A flying toy's guard hangs on the two ends of a spinning shaft. This part is the bearing at each end.

1. The shaft is 1.5 mm steel, greased, and turns at up to 3,700 rpm in the guard.
2. The seat in the guard is a 3.1 mm hole in a round boss 4.6 mm across. Two wings, 1 mm wide, widen the boss's face to 8.4 mm. That face is the datum.
3. A shoulder on the turning core, 3.3 to 3.5 mm across, stands 2.95 mm in front of the datum. It needs about 0.35 mm of play.
4. The shoulder can push with 35 N toward the guard, and a side knock puts 10 N on the bore.
5. The hole is free for 1.4 mm behind the datum.
6. 600,000 a year, at very low cost.

A ball bearing would be heavy and dear for a shaft this small. Greased acetal on steel is enough: 10 N over 1.5 x 3.6 mm of bore is 1.9 MPa.

A spigot 1.3 mm long presses into the seat with 0.08 mm of interference. The bore is 1.65 mm, so the shaft keeps its play even when the press squeezes the spigot a little.

The 35 N must not rest on that press fit. A cross bar, 9.6 x 2.4 x 0.8 mm, lies on the boss and both wings and passes the push straight into the guard. The nose stands 2.6 mm in front of the datum, which leaves the 0.35 mm asked for.

The mould parts along the bar, and a chamfer in the nose leads the shaft in at assembly.

The model, in build123d:

```python
"""Pole bush. The cross bar lies on the socket at z = 0, and the spigot stands up into it."""

from build123d import *

SOCKET_D = 4.6
RUN_D = 1.65
LEAD_IN = 0.3
BUSH_D, BUSH_H, BUSH_BAR_L, BUSH_BAR_W, BUSH_BAR_T = 4.2, 2.6, 9.6, 2.4, 0.8
BUSH_SEAT_D, BUSH_SEAT_H, BUSH_PRESS = 3.1, 1.3, 0.08


def turned(*outline):
    """A body of revolution about z from its (radius, height) corners."""
    with BuildPart() as part:
        with BuildSketch(Plane.XZ):
            with BuildLine():
                Polyline(*outline, close=True)
            make_face()
        revolve(axis=Axis.Z)
    return part.part


def lead_in(d, z, way, size=LEAD_IN):
    """The chamfer at the mouth z of a bore that runs up (way 1) or down (way -1)."""
    return turned((0, z), (d / 2 + size, z), (d / 2 - size, z + 2 * way * size), (0, z + 2 * way * size))


seat = (BUSH_SEAT_D + BUSH_PRESS) / 2
with BuildPart() as part:
    with BuildSketch():
        SlotOverall(BUSH_BAR_L, BUSH_BAR_W, rotation=90)
        Circle(SOCKET_D / 2)
    extrude(amount=-BUSH_BAR_T)
    add(turned((0, BUSH_SEAT_H), (seat - 0.15, BUSH_SEAT_H), (seat, BUSH_SEAT_H - LEAD_IN), (seat, -BUSH_BAR_T),
               (BUSH_D / 2, -BUSH_BAR_T), (BUSH_D / 2 - 0.05, -BUSH_H + LEAD_IN), (BUSH_D / 2 - 0.35, -BUSH_H), (0, -BUSH_H)))
    Cylinder(RUN_D / 2, 4 * BUSH_H, mode=Mode.SUBTRACT)
    add(lead_in(RUN_D, -BUSH_H, 1), mode=Mode.SUBTRACT)

result = part.part
```
